This post stands inside a die spring on an end cap and guides a sliding cup that catches a runaway carriage. Distances are from the cap's inner face.

The spring sits on the cap itself. It is 39.9 mm inside, 102 long when free, held at 96, with a rate of 438 N/mm. The cup has a 16.2 mm bore. At rest its bored floor lies between 60 and 84, and an M8 x 20 screw with a 2 mm washer must hold it there against the spring. In a crash it may travel 24 mm and must then meet something solid.

The cap offers an M10 thread 14.5 deep. Fitting must be possible with simple hand tools, before the spring goes on. Quantity: 1600 a year.

The spring's own force goes into the cap, so in normal use the post only carries the preload: 6 mm x 438 N/mm = 2.6 kN in tension. Aluminium is enough, and I turn it from 6061-T6 bar.

The lower part is 38 mm thick, which keeps the spring upright with about 1 mm of play all round. It ends at 36, exactly 24 mm below the cup, and so is the solid stop. From there a 16 mm stem runs up to 84, level with the cup's floor. The end is tapped M8, 20 deep, for the retaining screw.

An M10 stud 12 mm long goes into the cap. A relief 2.5 wide and 7.8 in diameter lets the shoulder seat flat. That is the weakest section: 2628 N / 47.8 mm² = 55 MPa. A 6 mm cross hole takes a tommy bar for tightening.

CAD program (build123d, mm):

```python
"""Stop post."""

from build123d import *

LENGTH = 1040  # of a base, between the end caps
STROKE, OVERTRAVEL = 560, 10
REACH = STROKE / 2 + OVERTRAVEL
PITCH = {3: 0.5, 4: 0.7, 5: 0.8, 6: 1, 8: 1.25, 10: 1.5, 12: 1.75}  # ISO 261 coarse
POST_TAP = (10, 14.5)
STEM_TAP = (8, 20)
POST_D = 38
POST_STUD = 12
RELIEF_D = 7.8
RELIEF_W = 2.5
STEM_D = 16
TOMMY_D = 6
SPRING_L = 96
CRUSH = 24
CUP_DEEP = 36
SPIGOT = 36
SADDLE_HALF = 110
LOW, TOP = (Align.CENTER, Align.CENTER, Align.MIN), (Align.CENTER, Align.CENTER, Align.MAX)
CUP_L = LENGTH / 2 - REACH - SADDLE_HALF - SPRING_L
ROD_L, POST_L = SPRING_L - SPIGOT - CRUSH, SPRING_L + CUP_L - CUP_DEEP


def drill_depth(d, deep):
    return deep + 2 * PITCH[d]


def tapped(places, d, deep):
    """Blind threads with their tap drill's run-on, as a solid to take away."""
    with BuildPart() as holes:
        with Locations(*places):
            Cylinder(d / 2, deep, align=TOP)
            Cylinder((d - PITCH[d]) / 2, drill_depth(d, deep), align=TOP)
    return holes.part


with BuildPart() as post:
    Cylinder(POST_D / 2, ROD_L, align=LOW)
    Cylinder(STEM_D / 2, POST_L, align=LOW)
    Cylinder(POST_TAP[0] / 2, POST_STUD, align=TOP)
    chamfer(post.edges().filter_by(GeomType.CIRCLE).sort_by(Axis.Z)[0], 1)
    with Locations((0, 0, -RELIEF_W / 2)):  # thread relief
        Cylinder(POST_TAP[0] / 2, RELIEF_W, mode=Mode.SUBTRACT)
        Cylinder(RELIEF_D / 2, RELIEF_W)
    add(tapped([Pos(0, 0, POST_L)], *STEM_TAP), mode=Mode.SUBTRACT)
    with Locations(Location((0, 0, ROD_L / 2), (90, 0, 0))):  # for a tommy bar
        Hole(TOMMY_D / 2)

result = post.part
```
